A sliding plate carries a layer of sacks just above a growing stack, then pulls away sideways. Its frame is open below, and the tubes could catch a sack that bulges upward. Close that underside.

The frame's lower face is flat. Seen from the plate's leading edge line (y = 0) and its centre (x = 0), it consists of three 40 mm square tubes with 6 mm corner radii, centred at y = 21, 360 and 700, and of 20 mm bars at both ends, from x = 860 to 880 on either side. The top is already covered when your part goes on, so there is no access from inside.

The stack normally lies 20 mm below. No load but its own weight and a brush with paper sacks; the plate moves at 0.6 m/s, so every kilogram counts. Dusty hall, 40 a year.

It only has to be smooth and light, so I take the thinnest sheet that welds well to the tubes: 1.2 mm S235, laser-cut and painted with the frame. It weighs 11.6 kg.

With no access from inside, I count only on the welds round its edge. The sheet then hangs over 699 mm between its long edges and sags one to two millimetres under its own weight, which the 20 mm gap allows.

The sheet is 1,740 x 699, smaller than the frame on purpose. Its long edges lie 10 mm inside the outer tubes' faces, past the 6 mm corner radius, so the weld sits on flat metal. At the ends it laps halfway over the 20 mm bars, which leaves a 10 mm ledge for the weld. There are no holes or folds for a sack to catch on, and the corners are rounded to 3 mm.

The part in CadQuery (millimetres):

```python
"""Layer skin."""

import cadquery as cq

T1 = 1.21

TOWER_X = 1130
POST_W = 200
INNER_X = TOWER_X - POST_W
ROLLER_REACH = 50
CHEEK_BAR = 20
LIFT_X = INNER_X - ROLLER_REACH - CHEEK_BAR
RIB_Y = (21, 360, 700)


def make_layer_skin():
    """Closes the plate's underside, so that it slides over the stack."""
    return (
        cq.Workplane("XY")
        .center(0, (RIB_Y[0] + RIB_Y[-1]) / 2)
        .rect(2 * (LIFT_X + CHEEK_BAR / 2), RIB_Y[-1] - RIB_Y[0] + 2 * 10)
        .extrude(T1)
        .edges("|Z")
        .fillet(3)
    )


result = make_layer_skin()
```
